- Job: the floor of a cargo drone's hub. It ties six arms to four legs.
- Datum: hub centre, x right as seen from the front, y rearward. Arms lie every 60° from x; the sides face midway between.
- Each arm's blocks: two M4 at 186 mm out, 22 mm either side; two M3 at 132 mm out, 19.5 mm either side.
- Leg brackets below: M4 at x ±136.6, y ±37 and ±73.
- Posts: six M3 at 100 mm out towards the sides, six at 50 mm on the arm lines.
- Battery leads: two 24 mm grommet holes at x ±22, y 135.
- Side panels stand on it, outer faces 182 mm out.
- Air must reach controllers 142 to 180 mm out on each side, and a circuit board at the centre.
- Load: a landing at 0.5 m/s pulls a leg with roughly 0.5 kN.
- Outdoors, dry. 20 a year.

The legs stand between the arm blocks, so a landing bends this plate across the gaps. That sets its thickness. I use 3 mm 6061-T6; bending stress goes with the inverse square of thickness, so 2 mm would see 2.25 times as much.

Every feature is a flat cut, so the plate is laser-cut without tooling and then anodised.

The outline is a hexagon, 185 mm from the centre to its sides, which leaves 3 mm outside the panels. Its corners are cut off at 195 mm, 9 mm beyond the arm blocks' M4 screws.

Twelve slots of 36 x 8 mm, two on each side, let air in under the controllers. A 60 mm opening in the middle does the same for the board. The slots lie 172 mm out, which keeps a 9 mm strip of metal at the edge.

The part in CadQuery (millimetres):

```python
"""Bottom plate."""

from math import cos, radians, sin, tan
import cadquery as cq

ARM_Z = 510                                     # height of the arm tubes
ARM_ANGLES = (240, 300, 0, 60, 120, 180)        # the two front arms first
M3_CLEAR = 3.4
M4_CLEAR = 4.5
HUB_GAP = 44
BOTTOM_T = 3                                    # the legs stand on the bottom plate between the arms' blocks, and bend it in a landing
HUB_SIDE, HUB_ROOT = 185, 195                   # from the centre to the plates' edges
ROOT_AT = 193
ROOT_T = 14
SPACER_AT = 100
GROMMET_HOLE_D = 24
HUB_VENT_AT, HUB_VENT, HUB_DRAIN_D = (172, 25), (36, 8), 60     # air comes in under the lower controllers and the board
MAIN_HOLE = (22, 135)
BOARD_POST_AT = 50
HUB_BOTTOM = ARM_Z - HUB_GAP / 2 - BOTTOM_T
ROOT_SCREWS = 44
CLAMP_AT = 132
CLAMP_SCREWS = 39
SKID_X = 308
FOAM_D = 28
LEG_Y = 55
SPLAY = 20
BRACKET_SCREWS = 36
SKID_Z = FOAM_D / 2


def leg_x(z):
    return SKID_X - (z - SKID_Z) * tan(radians(SPLAY))


SIGNS = (-1, 1)


def polar(r, angle, across=0):
    """The point r out along angle, and across to the left of that line."""
    a = radians(angle)
    return r * cos(a) - across * sin(a), r * sin(a) + across * cos(a)


def corners(x, y):
    return [(sx * x, sy * y) for sx in SIGNS for sy in SIGNS]


SIDE_ANGLES = [a - 30 for a in ARM_ANGLES]
ROOT_HOLES = [polar(ROOT_AT - ROOT_T / 2, a, s * ROOT_SCREWS / 2) for a in ARM_ANGLES for s in SIGNS]
CLAMP_HOLES = [polar(CLAMP_AT, a, s * CLAMP_SCREWS / 2) for a in ARM_ANGLES for s in SIGNS]
SPACER_HOLES = [polar(SPACER_AT, a) for a in SIDE_ANGLES]
BOARD_POSTS = [polar(BOARD_POST_AT, a) for a in ARM_ANGLES]
BRACKET_HOLES = [(x, y + s * BRACKET_SCREWS / 2) for x, y in corners(leg_x(HUB_BOTTOM), LEG_Y) for s in SIGNS]
MAIN_HOLES = [(s * MAIN_HOLE[0], MAIN_HOLE[1]) for s in SIGNS]
thickness = BOTTOM_T
holes = {M3_CLEAR: BOARD_POSTS, M4_CLEAR: BRACKET_HOLES, GROMMET_HOLE_D: MAIN_HOLES, HUB_DRAIN_D: [(0, 0)]}

root_hexagon = (
    cq.Workplane("XY")
    .polygon(6, 2 * HUB_ROOT / cos(radians(30)))
    .extrude(thickness)
    .rotate((0, 0, 0), (0, 0, 1), 30)
)
plate = (
    cq.Workplane("XY")
    .polygon(6, 2 * HUB_SIDE / cos(radians(30)))
    .extrude(thickness)
    .intersect(root_hexagon)
    .edges("|Z")
    .fillet(4)
)

for a in SIDE_ANGLES:
    vents = (
        cq.Workplane("XY")
        .pushPoints([polar(HUB_VENT_AT[0], a, s * HUB_VENT_AT[1]) for s in SIGNS])
        .slot2D(*HUB_VENT, angle=a + 90)
        .extrude(thickness)
    )
    plate = plate.cut(vents)

for d, places in [(M4_CLEAR, ROOT_HOLES), (M3_CLEAR, CLAMP_HOLES + SPACER_HOLES), *holes.items()]:
    plate = plate.faces(">Z").workplane(origin=(0, 0, 0)).pushPoints(places).hole(d)

result = plate
```
